- Job: a horizontal member in the welded frame of a drinks kiosk. It joins two parallel frame members and helps carry floor, deck or robot arm.
- Neighbours: 40 mm square steel tubes at both ends, 607 mm apart centre to centre, so 567 mm face to face. Some are upright posts. The others are level rails whose tops are flush with this member's top, and sheets lie across them. Under the arm, a 12 mm steel plate is welded between two of these members, flush with their tops, and the arm is bolted to it.
- Load, general: up to 550 N at mid-span from full tanks or appliances.
- Load under the arm: two of these members, 200 mm apart, take 420 N each, 170 mm from one end. There each may sink no more than 0.2 mm, or the arm misses its stations.
- Environment: indoors, damp at times, under a wet deck.
- Needed: 1800 a year.

Stiffness under the arm matters more than strength here. I take welded box tube in S235, 40 x 40 x 2 mm, sawn square to 567 mm. The 40 mm matches the tubes at its ends, so top and bottom faces lie flush and the sheets sit flat.

Its second moment is about 69,000 mm⁴. With 420 N at 170 mm from one end, and the ends taken as free to turn, it sinks 0.08 mm; the limit is 0.2. With 550 N in the middle the moment is 550 x 567 / 4 = 78 N m, which gives about 22 MPa.

There are no holes, so a saw cut is the only operation before welding, and the piece fits either way round. It is powder coated together with the finished frame, which also covers the welds.

CAD program (build123d, mm):

```python
"""Short rail, drawn upright: its length runs along z, with the origin at its middle."""

from functools import cache
from build123d import *

TUBE = 40
TUBE_WALL = 2
BAY = 607
HALF = TUBE / 2
CUT = Mode.SUBTRACT


def both(half, middle=0):
    return (middle - half, middle + half)


def pad(plane, size, r, depth, at=((0, 0),), mode=Mode.ADD):
    """Rounded rectangles on a plane, extruded along its normal."""
    with BuildSketch(plane) as outline:
        with Locations(*at):
            RectangleRounded(size[0], size[1], r)
    extrude(outline.sketch, amount=depth, dir=plane.z_dir, mode=mode)


def box_tube(w, h, z0, z1, wall=TUBE_WALL):
    pad(Plane.XY.offset(z0), (w, h), 2 * wall, z1 - z0)
    pad(Plane.XY.offset(z0), (w - 2 * wall, h - 2 * wall), wall, z1 - z0, mode=CUT)


@cache
def make_short_rail():
    with BuildPart() as part:
        box_tube(TUBE, TUBE, *both(BAY / 2 - HALF))
    return part.part


result = make_short_rail()
```
